This arm raises the camera head of a toy tank. Take the fixed pivot as datum, with widths from the centre plane.

The pivot is a 2 mm steel pin between walls at ±6 mm. The head hangs 33 mm from it, toward the nose, on a 2 mm pin 26 mm long that must turn with the arm. The head leaves a slot of ±5.4 mm. At rest the line between the pins rises 11 degrees to the nose, and the arm swings up a further 36 degrees.

It is driven by an acetal pinion: 10 teeth, module 0.5, shifted out by 0.3 module, 16.5 mm from the pivot, 48 degrees below level on the tail side, from 2.9 to 5.8 mm left of centre. The arm turns at 1/5.6 of the pinion's speed. A clutch limits the torque to 55 mN m. A stop on the left wall, 11.3 to 12.9 mm from the pivot, ends the upward swing by meeting the edge of the arm's gear.

A parallel link's hub, 4.4 mm across, stands 7.2 mm from the pivot. Leads of 0.5 mm wire run to the head along both sides, two wires on the left and four on the right, and must not be pinched or tugged. 100,000 a year.

Lever, gear and cable duct can be one ABS moulding, since all their features open sideways. The ratio calls for 56 teeth on a full circle, but 36 degrees of swing uses under six, so I keep a sector of nine. It is 2.4 mm thick and lies inside the pinion's width.

The bar tapers from 6 mm high at the pivot to 3.2 mm at the head. A groove in each side takes the leads and leaves a 1.6 mm web. Jaws about 0.4 mm apart stand 12 mm from the pivot to grip the wires, and the upper flange is cut back from 19 mm on, where the wires leave.

Jaws 1 mm apart wouldn't grip: two wires side by side measure just 1.0 mm, so a tug would pass straight through to the head. The gap is therefore narrower than one wire, 0.46 mm at the mouth and 0.38 mm at the web. The wires are pressed in as far as the web, one behind another, and each is squeezed by about 0.1 mm. Four of them take up 2 mm of the groove's 4.4 mm depth.

At 55 mN m the head's pin bends the arm with 1.7 N. Even the web alone, near the hub, sees less than 6 MPa from that.

The pivot's hub is 11.6 mm wide, with 0.2 mm free at each wall, and 7.6 mm across, which clears the link's hub by about 1 mm. Its bore is 2.06 mm and runs on the pin. The far bore is 1.97 mm in its middle and grips the head's pin.

The part in CadQuery (millimetres):

```python
"""Lift arm. The origin is the pivot, on the centre plane; x runs toward the tail, y upward, and z, which the helpers call upright, to the tank's left."""

import math
import cadquery as cq

THIN = 1.3
RIB = 1.1
DRAFT = 0.7
FORK_GAP = 0.4  # less than one 0.5 mm wire, so that the jaws squeeze each
MODULE, SHIFT, BACKLASH = 0.5, 0.3, 0.1
ARM_LENGTH = 33
ARM_REST = 11
ARM_HALF = 5.2
ARM_HEIGHTS = (6, 3.2)
ARM_CHANNEL = (4.4, 24)
LEAD_GRIP, LEAD_EXIT, SECTOR_X = 12, 19, 3.2
HUB_HALF, PIVOT_PIN, PIVOT_PLAY, PIVOT_HUB, ARM_HUB = 5.8, 2, 0.06, 4.4, 7.6
SECTOR = 56
SECTOR_TEETH = 9
CLUTCH_WAY = -48
SECTOR_START = CLUTCH_WAY - 1.5 * 360 / SECTOR


def toward(start, length, angle):
    return start[0] + length * math.cos(math.radians(angle)), start[1] + length * math.sin(math.radians(angle))


def rod(start, end, d, end_d=None):
    """A cylinder or cone from start to end."""
    start = cq.Vector(*start)
    way = cq.Vector(*end) - start
    if end_d:
        return cq.Solid.makeCone(d / 2, end_d / 2, way.Length, start, way)
    return cq.Solid.makeCylinder(d / 2, way.Length, start, way)


def peg(tip, root, d):
    """A drafted round, d across at its tip."""
    return rod(tip, root, d, d + 2 * math.dist(tip, root) * math.tan(math.radians(DRAFT)))


def post(at, tip, root, d):
    """An upright drafted round at (x, y)."""
    return peg((*at, tip), (*at, root), d)


def seat(at, mouth, floor, d):
    """An upright blind seat for a pin, with its lead-in."""
    lead_in = mouth + math.copysign(0.3, floor - mouth)
    return [rod((*at, mouth), (*at, floor), d), rod((*at, mouth), (*at, lead_in), d + 0.5, d)]


def fin(x, y, tip, root, draft=DRAFT):
    """An upright drafted rib between pairs of limits, which hold at its tip."""
    (x0, x1), (y0, y1), more = sorted(x), sorted(y), abs(tip - root) * math.tan(math.radians(draft))
    return (
        cq.Workplane("XY", origin=((x0 + x1) / 2, (y0 + y1) / 2, tip))
        .rect(x1 - x0, y1 - y0)
        .workplane(offset=root - tip)
        .rect(x1 - x0 + 2 * more, y1 - y0 + 2 * more)
        .loft(ruled=True)
    )


def gear_outline(teeth):
    """Involute teeth of 20 degrees; pinions are shifted out and wheels in."""
    shift = SHIFT if teeth < 17 else -SHIFT
    pitch_r, angle = MODULE * teeth / 2, math.radians(20)
    base, root, tip = pitch_r * math.cos(angle), pitch_r + MODULE * (shift - 1.25), pitch_r + MODULE * (shift + (0.9 if teeth < 17 else 1))
    involute = lambda a: math.tan(a) - a
    thickness = MODULE * (math.pi / 2 + 2 * shift * math.tan(angle)) - BACKLASH / 2
    half = lambda r: math.degrees(thickness / 2 / pitch_r + involute(angle) - involute(math.acos(min(base / r, 1))))
    point = lambda r, side, k: toward((0, 0), r, 360 * k / teeth + side * half(r))
    start = max(base, root)
    middle = (start + tip) / 2
    outline = cq.Workplane("XY").moveTo(*point(root, -1, 0))
    for k in range(teeth):
        if root < base:
            outline = outline.lineTo(*point(start, -1, k))
        outline = (
            outline.threePointArc(point(middle, -1, k), point(tip, -1, k))
            .lineTo(*point(tip, 1, k))
            .threePointArc(point(middle, 1, k), point(start, 1, k))
        )
        if root < base:
            outline = outline.lineTo(*point(root, 1, k))
        if k < teeth - 1:
            outline = outline.lineTo(*point(root, -1, k + 1))
    return outline.close()


ALONG_LEVER, LEVER_TIP = 180 - ARM_REST, toward((0, 0), ARM_LENGTH, 180 - ARM_REST)


def along_lever(body):
    return body.rotate((0, 0, 0), (0, 0, 1), ALONG_LEVER)


def lever_bar(heights, face_z, back_z, reach=(0, ARM_LENGTH), inset=0.0, taper=DRAFT):
    """A bar from the pivot toward the head's hinge, drafted from its face; heights: at the pivot and at the hinge."""
    slope = (heights[1] - heights[0]) / 2 / ARM_LENGTH

    def outline(more):
        edge = [(s, heights[0] / 2 + slope * s - inset + more * math.hypot(1, slope)) for s in (reach[0] - more, reach[1] + more)]
        return [(s, -half) for s, half in edge] + edge[::-1]

    bar = (
        cq.Workplane("XY", origin=(0, 0, face_z))
        .polyline(outline(0))
        .close()
        .workplane(offset=back_z - face_z)
        .polyline(outline(-abs(back_z - face_z) * math.tan(math.radians(taper))))
        .close()
        .loft(ruled=True)
    )
    return along_lever(bar)


def arm_channel(side):
    """The groove in each side of the arm in which the head's leads lie, with a throat that grips them one behind another."""
    channel = lever_bar(ARM_HEIGHTS, side * 0.8, side * ARM_HALF, ARM_CHANNEL, THIN, -DRAFT)
    for way in (1, -1):
        jaw = fin((LEAD_GRIP - RIB / 2, LEAD_GRIP + RIB / 2), (way * (FORK_GAP / 2 + 0.03), way * 3), side * ARM_HALF, 0, 0.55)
        channel = channel.cut(along_lever(jaw))
    return channel


def lead_exit(side):
    """Where the leads leave the groove, the arm's upper flange is cut back."""
    floor = lambda s: THIN - (ARM_HEIGHTS[0] + (ARM_HEIGHTS[1] - ARM_HEIGHTS[0]) * s / ARM_LENGTH) / 2 + 0.1
    cutback = (
        cq.Workplane("XY", origin=(0, 0, side * 3.2))
        .polyline([(LEAD_EXIT, -floor(LEAD_EXIT)), (LEAD_EXIT, -4), (ARM_LENGTH, -4), (ARM_LENGTH, -floor(ARM_LENGTH))])
        .close()
        .extrude(side * 3)
    )
    return along_lever(cutback)


def gripping_bore():
    """Grips the knurl of the hinge's pin in the middle, and is drafted from there."""
    d = PIVOT_PIN - 0.03
    return [rod((*LEVER_TIP, -1.4), (*LEVER_TIP, 1.4), d), *(post(LEVER_TIP, side * 1.4, side * ARM_HALF, d) for side in (1, -1))]


def pivot_bore():
    """Runs on its pin at both ends."""
    return [cut for side in (1, -1) for cut in seat((0, 0), side * HUB_HALF, 0, PIVOT_PIN + PIVOT_PLAY)]


def toothed_sector():
    """toothed sector, with a root as wide as the hub"""
    step, root = 360 / SECTOR, ARM_HUB / 2 - 0.1
    start, end = SECTOR_START, SECTOR_START + SECTOR_TEETH * step
    thickness = HUB_HALF - SECTOR_X - 0.2
    corners = [(root, start - 70), (11, start), (20, start), (20, end), (13, end), (root, end + 70)]
    wheel = gear_outline(SECTOR).extrude(thickness).rotate((0, 0, 0), (0, 0, 1), start + step / 2)
    limits = cq.Workplane("XY").polyline([toward((0, 0), r, angle) for r, angle in corners]).close().extrude(thickness)
    return wheel.intersect(limits).translate((0, 0, SECTOR_X))


arm = lever_bar(ARM_HEIGHTS, SECTOR_X, ARM_HALF).union(lever_bar(ARM_HEIGHTS, SECTOR_X, -ARM_HALF))
for side in (1, -1):
    arm = arm.cut(arm_channel(side)).cut(lead_exit(side))
for at, half, d in (((0, 0), HUB_HALF, ARM_HUB), (LEVER_TIP, ARM_HALF, PIVOT_HUB)):
    for side in (1, -1):
        arm = arm.union(cq.Workplane(obj=post(at, side * half, SECTOR_X, d)))
arm = arm.union(toothed_sector())
for bore in pivot_bore() + gripping_bore():
    arm = arm.cut(cq.Workplane(obj=bore))

result = arm
```
